A toy cat's whisker needs a small link between itself and the face.

- On the face is a solid ABS pin, 3.2 mm in diameter, with 5.3 mm of free length beside an upright cheek. The surface below lies 2.8 mm from the pin's axis.
- The whisker is a polypropylene tube, 3.2 mm outside, 1.6 mm inside and 81 mm long. It points away from the pin, square to its axis.
- The angle is set by hand by turning about the pin, and should then stay.
- A knock of 0.5 N at the whisker's tip must not break anything. Either joint may slip or come apart, and goes together again by hand.
- Number needed: 80,000 a year.

Two press fits do the whole job: an eye across the piece for the pin, and a socket along it for the tube. Both have four flats, and the corners between the flats are clear.

Walls that close round a rod hardly spring. Two closed bores of 3.12 mm across flats, 0.08 mm tight on a 3.2 mm rod, would be too tight for the hand. To press each flat back by 0.04 mm would take roughly 80 N in the eye and 120 N in the socket; with four flats and a friction of 0.25, the joints would slide at about 80 and 120 N.

The eye is therefore 3.18 mm across flats, 0.02 mm tight. It slides at about 20 N and still holds some 30 N mm, far more than the whisker's weight asks. So light a fit needs pin and eye as true as the studs of a brick.

A polypropylene tube is only true to about 0.05 mm, so the socket is 3.12 mm across flats and has a slit instead: 1 mm wide, from mouth to floor, in one of the two faces that the eye pierces. The walls beside the slit give 0.04 mm each at roughly 20 N. These two flats grip, so the tube slides at about 10 N, and at some 4 to 16 N if it is 0.05 mm thinner or thicker. The tool's opening direction forms the slit too.

The body is 5.2 mm wide and thick. That fits the pin's free length, and its end, rounded to 2.6 mm about the pin, turns 0.2 mm above the surface below. It leaves about 1 mm of wall round the bores.

The socket is 10 mm deep, three times the tube's diameter, so the whisker does not wobble. A floor 2.4 mm thick separates it from the eye.

It is injection moulded in ABS on its side, so the tool's opening direction forms the eye and one slide forms the socket.

CAD program (build123d, mm):

```python
"""Whisker holder. An eye along y at the origin, tight on the pin of the face, and a slit socket along z for a 3.2 rod."""

import functools
from build123d import *

PLATE = 3.2
SEAM = 0.1  # the slanting faces of a bore stand this much farther out than its flats, and clear the rod
ROOF = 1.2
SOCKET = 4.8
SEAT = PLATE - ROOF  # the gripping depth, without draft
CLUTCH = 0.02  # interference of the eye on its pin; its closed wall hardly springs
PIN_GRIP = 0.08  # interference of the socket on its tube; its slit lets it give
SLIT = 1
ROD = 3.2
HOLDER_WIDE = 5.2
HOLDER_LONG = 14
HOLDER_FLOOR = 4
ON_BASE = (Align.CENTER, Align.CENTER, Align.MIN)


def marked(part, studs=(), seats=(), pin=None, holes=(), axle=None, crosses=(), barbed=False):
    """Notes where an element grips others: studs in seats, a pin's length in holes, an axle's length in cross holes."""
    part.studs, part.seats = list(studs), list(seats)
    part.shanks = [(sort, span, barbed) for sort, span in (("pin", pin), ("axle", axle)) if span]
    part.bores = [("pin", p) for p in holes] + [("axle", p) for p in crosses]
    return part


@functools.cache
def socket(across=SOCKET, deep=SEAT):
    """It grips on four flats, along lines, as the walls of a brick do; between them it is clear."""
    with BuildPart() as part:
        Box(across, across, deep, align=ON_BASE)
        Box(across + 2 * SEAM, across + 2 * SEAM, deep, rotation=(0, 0, 45), align=ON_BASE, mode=Mode.INTERSECT)
    return part.part


with BuildPart() as part:
    with BuildSketch(Plane.XZ):
        Circle(HOLDER_WIDE / 2)
        Rectangle(HOLDER_WIDE, HOLDER_LONG, align=(Align.CENTER, Align.MIN))
    extrude(amount=HOLDER_WIDE / 2, both=True)
    with Locations((0, 0, HOLDER_FLOOR)):
        add(socket(ROD - PIN_GRIP, HOLDER_LONG), mode=Mode.SUBTRACT)
        Box(SLIT, HOLDER_WIDE, HOLDER_LONG, align=(Align.CENTER, Align.MIN, Align.MIN), mode=Mode.SUBTRACT)  # through the +y face only
    with Locations(Location((0, HOLDER_LONG / 2, 0), (90, 0, 0))):
        add(socket(ROD - CLUTCH, HOLDER_LONG), mode=Mode.SUBTRACT)

result = marked(part.part)
```
